- Holds two angular-contact bearings in their housing when a lead screw pulls forward. The worst pull is 8.5 kN, when the driven piston runs onto its stop.
- Datum: front face of the housing flange, 62 mm across. The bearings' outer rings, 32 mm in diameter, end level with it.
- The flange has eight clearance holes for M4 on a 52 mm pitch circle, the first at 22.5°. The screws reach threads in the plate behind.
- An 18 mm screw and collar turn in the centre and must not touch.
- In front, screw heads out to 21.5 mm radius come within 5 mm of the datum, and a 46 mm nut flange within 9 mm.
- Dry air. Two a year.

The pull arrives on the rim of a 32 mm bearing ring and leaves through screws at 26 mm radius, so the part is a flat ring in bending. A 26 mm hole covers the outer 3 mm of the bearing ring all round and clears the turning collar by 4 mm. The outside matches the flange at 62 mm.

Only 5 mm is free in front, so it is 4 mm thick. The load acts about 8 mm inside the screw heads: 8,500 × 8 / (2π × 22.5 × 4²/6) = 180 MPa. The weakest section runs through the screw holes, 11.5 mm outside the load: 8,500 × 11.5 / ((2π × 26 − 8 × 4.5) × 4²/6) = 288 MPa, above the 276 MPa at which 6061-T6 yields. In that alloy the ring could stay bent, so it is made of 7075-T6, which yields at about 500 MPa. Between the screw heads the stress is higher, so the first unit should be run onto its stop at full current.

All eight flange holes are used, which gives 1.06 kN of direct pull per M4 screw. The ring also levers on its rim, 5 mm outside the screws, which adds up to 8,500 × 11.5 / 5 / 8 = 2.44 kN. That makes 3.5 kN, and an A4-70 screw yields at 3.9 kN. With no precise bore or step, it can be water-jet cut from plate and tumbled; a laser's heat can crack the edges of 7075.

The part in CadQuery (millimetres):

```python
"""Thrust retainer. Takes the drive's whole pull when the piston meets its aft stop."""

import cadquery as cq

HOUSING_FLANGE_D = 62
HOUSING_PCD = 52
HOUSING_LIP_D = 26
RETAINER_T = 4  # in 7075-T6; 6061-T6 would yield through the screw holes
CLEAR = {3: 3.4, 4: 4.5, 5: 5.5, 6: 6.6}

result = (
    cq.Workplane("XY")
    .circle(HOUSING_FLANGE_D / 2)
    .circle(HOUSING_LIP_D / 2)
    .extrude(RETAINER_T)
    .faces(">Z")
    .workplane(origin=(0, 0, RETAINER_T))
    .polarArray(HOUSING_PCD / 2, 22.5, 360, 8)
    .hole(CLEAR[4])
)
```
